All cables enter a robot through the back of its base. This panel closes the box there and carries the connectors. It comes off for service with everything on it.

Places are given as sideways from the middle / height above the floor, in mm:
- the box, 340 wide, from 12 to 335 high, with M4 threads at ±155 / 40, 174 and 308;
- three heavy-duty inlets at −100, 0 and 100 / 145; each needs a 35 × 112 opening and M4 screws at 32 × 130 centres, driven from outside;
- an air fitting and a socket, both with M16 threads, at −45 and 45 / 50;
- an earth stud at −120 / 45;
- inside, a battery case with two M4 holes 68 apart about −70 / 265;
- also inside, a circuit board with M3 holes at 70 × 46 about 60 / 265, held 7.5 off the panel's inner face by standoffs that are 10 long with the sheet included.

It must take the pull of heavy plugs. Indoors, dusty. 400 a year.

Everything here is a hole pattern in a flat sheet, so the panel is laser-cut from DC01, 2.5 mm thick, with no bends. It is powder coated.

The thickness suits self-clinching fasteners. Nuts for the inlets, the board's standoffs and the earth stud are pressed into the sheet. The fitter then needs no spanner behind the panel when he changes an inlet. Their holes are drilled after the laser: 5.4 mm for the nuts and the stud, 4.2 mm for the standoffs. The nuts' holes keep 6 mm of sheet to the inlet openings.

The outline is the box's own, 340 × 323 mm, with 3 mm corners. Its six screw holes are 5 mm for M4, which gives 0.5 mm of float each way over a welded box.

The three inlet openings stand 65 mm apart. The rims are broken on the mill, because hands and cables pass them.

The model, in CadQuery:

```python
"""Connector panel."""

import cadquery as cq

CLEAR = {3: 3.4, 4: 4.5, 5: 5.5, 6: 6.6, 8: 9, 10: 11, 12: 13.5, 16: 17.5, 20: 22}


def corners(u, v, centre=(0, 0)):
    return [(centre[0] + a * u, centre[1] + b * v) for a, b in ((1, 1), (-1, 1), (-1, -1), (1, -1))]


TUNNEL_W = 340
BOX_LOW = 12
BOX_HIGH = 335
BOX_SHEET = 2.5
PANEL_SPOTS = [(y, z) for y in (-155, 155) for z in (40, 174, 308)]
INLETS, AIR_INLET, USER_INLET = {"lower power": (-100, 145), "upper power": (0, 145), "signal": (100, 145)}, (-45, 50), (45, 50)
INLET_CUTOUT, INLET_SCREWS = (35, 112), (32, 130)  # heavy-duty bulkhead housing, size 24 B
CLINCH_HOLE, PANEL_EARTH_AT = 5.4, (-120, 45)
BOARD_AT = (60, 265)
BOARD_HOLES = corners(35, 23)
BATTERY_AT, BATTERY_HOLES = (-70, 265), [(-34, 0), (34, 0)]


def shifted(spots, by):
    return [(u + by[0], v + by[1]) for u, v in spots]


def inlet_spots(at):
    return corners(INLET_SCREWS[0] / 2, INLET_SCREWS[1] / 2, at)


inlet_cutouts = (
    cq.Workplane("YZ")
    .pushPoints(list(INLETS.values()))
    .rect(*INLET_CUTOUT)
    .extrude(BOX_SHEET)
    .edges("|X")
    .fillet(2)
)

panel = (
    cq.Workplane("YZ")
    .center(0, (BOX_LOW + BOX_HIGH) / 2)
    .rect(TUNNEL_W, BOX_HIGH - BOX_LOW)
    .extrude(BOX_SHEET)
    .edges("|X")
    .fillet(3)
    .cut(inlet_cutouts)
)

result = (
    panel.copyWorkplane(cq.Workplane("YZ", origin=(BOX_SHEET, 0, 0)))
    .pushPoints(PANEL_SPOTS)
    .hole(CLEAR[4] + 0.5)
    .pushPoints([AIR_INLET, USER_INLET])
    .hole(16.2)
    .pushPoints([p for at in INLETS.values() for p in inlet_spots(at)] + [PANEL_EARTH_AT])
    .hole(CLINCH_HOLE)
    .pushPoints(shifted(BATTERY_HOLES, BATTERY_AT))
    .hole(CLEAR[4])
    .pushPoints(shifted(BOARD_HOLES, BOARD_AT))
    .hole(4.2)
)
```
